- One of three planets in a wheel hub's reduction gear; 2,400 a year.
- It meshes with a sun of 20 teeth and a ring of 86, both module 1 with a 20 degree pressure angle. Its axis stands 26.5 mm from theirs.
- It turns on a 626 ball bearing (6 x 19 x 6 mm), whose outer ring turns with the gear. Measured from the carrier's face, the bearing lies between 2 and 8 mm. A spacer 9 mm across fills the first 2 mm.
- The gear must not touch the carrier, and a turning part begins 11.5 mm from the carrier's face.
- The sun gives 1.35 N m rated and 2.7 N m peak, at up to 1,540 rpm, in both directions.
- It runs in grease, beside a motor winding that may reach 90 °C.

The ring and sun leave (86 - 20) / 2 = 33 teeth. At the peak each planet passes on 2.7 / 0.010 / 3 = 90 N. That is little for the tooth roots, but the flanks roll on each other all day, so I take 42CrMo4 and harden it.

Steel also suits the bearing. Both grow alike when the hub is warm, so the press fit holds where aluminium would let go. The seat is ground to 18.99 mm after hardening.

The gear is 9 mm wide and stands 0.3 mm off the carrier. The seat is bored 7.3 mm deep from the far side, down to a shoulder with a 15 mm hole. The shoulder lies between bearing and carrier, so the gear can't drift off toward the turning part, and the press fit keeps it off the carrier. The hole clears the 9 mm spacer. A 0.5 mm chamfer leads the bearing in.

The teeth run through from face to face, so the hob has free run-out. They are thinned by 0.1 mm for backlash.

CAD program (build123d, mm):

```python
"""Planet gear. z = 0 is its side away from the carrier, whose face lies at z = 9.3."""

from math import acos, cos, pi, radians, sin, tan
from build123d import *

Z = Vector(0, 0, 1)
PIN_D = 6
MODULE = 1
PLANET_TEETH = 33
BACKLASH = 0.1
PLANET_BEARING = (PIN_D, 19, 6)
PLANET_SPACER = 2
GRIP = 0.006


def flank_angle(teeth, radius, thin):
    """Half the angle that an involute tooth of 20 degrees covers at a radius."""
    pitch_r = MODULE * teeth / 2
    pressure = acos(min(1, pitch_r * cos(radians(20)) / radius))
    return (pi * MODULE / 2 - thin) / (2 * pitch_r) + tan(radians(20)) - radians(20) - tan(pressure) + pressure


def spur_outline(teeth):
    pitch_r = MODULE * teeth / 2
    root, tip = pitch_r - 1.25 * MODULE, pitch_r + MODULE
    start = max(root + 0.3, pitch_r * cos(radians(20)))
    radii, edges = (start, (start + tip) / 2, tip), []

    def at(k, side, r):
        a = 2 * pi * k / teeth + side * flank_angle(teeth, r, BACKLASH)
        return r * cos(a), r * sin(a)
    for k in range(teeth):
        edges += [Edge.make_line(at(k, -1, root), at(k, -1, start)), Edge.make_three_point_arc(*(at(k, -1, r) for r in radii)),
                  Edge.make_line(at(k, -1, tip), at(k, 1, tip)),
                  Edge.make_three_point_arc(*(at(k, 1, r) for r in radii[::-1])), Edge.make_line(at(k, 1, start), at(k, 1, root)),
                  Edge.make_line(at(k, 1, root), at(k + 1, -1, root))]
    return Face(Wire(edges))


PLANET_TIP = MODULE * (PLANET_TEETH / 2 + 1)
PLANET_W, PLANET_GAP, PLANET_SEAT_R, PLANET_HOLE_R = 9, 0.3, PLANET_BEARING[1] / 2 - GRIP, 7.5
PLANET_FLOOR = PLANET_W + PLANET_GAP - PLANET_SPACER
PLANET_BLANK = [(PLANET_SEAT_R, 0, 0.5), (PLANET_TIP, 0), (PLANET_TIP, PLANET_W), (PLANET_HOLE_R, PLANET_W), (PLANET_HOLE_R, PLANET_FLOOR), (PLANET_SEAT_R, PLANET_FLOOR)]

with BuildPart() as planet:
    extrude(spur_outline(PLANET_TEETH), PLANET_W, dir=Z)
    with Locations(Rot(180, 0, 0)):
        CounterBoreHole(PLANET_HOLE_R, PLANET_SEAT_R, PLANET_FLOOR)
    chamfer(planet.edges().filter_by(GeomType.CIRCLE).filter_by(lambda e: e.is_closed).sort_by(Axis.Z)[0], PLANET_BLANK[0][2])

result = planet.part
```
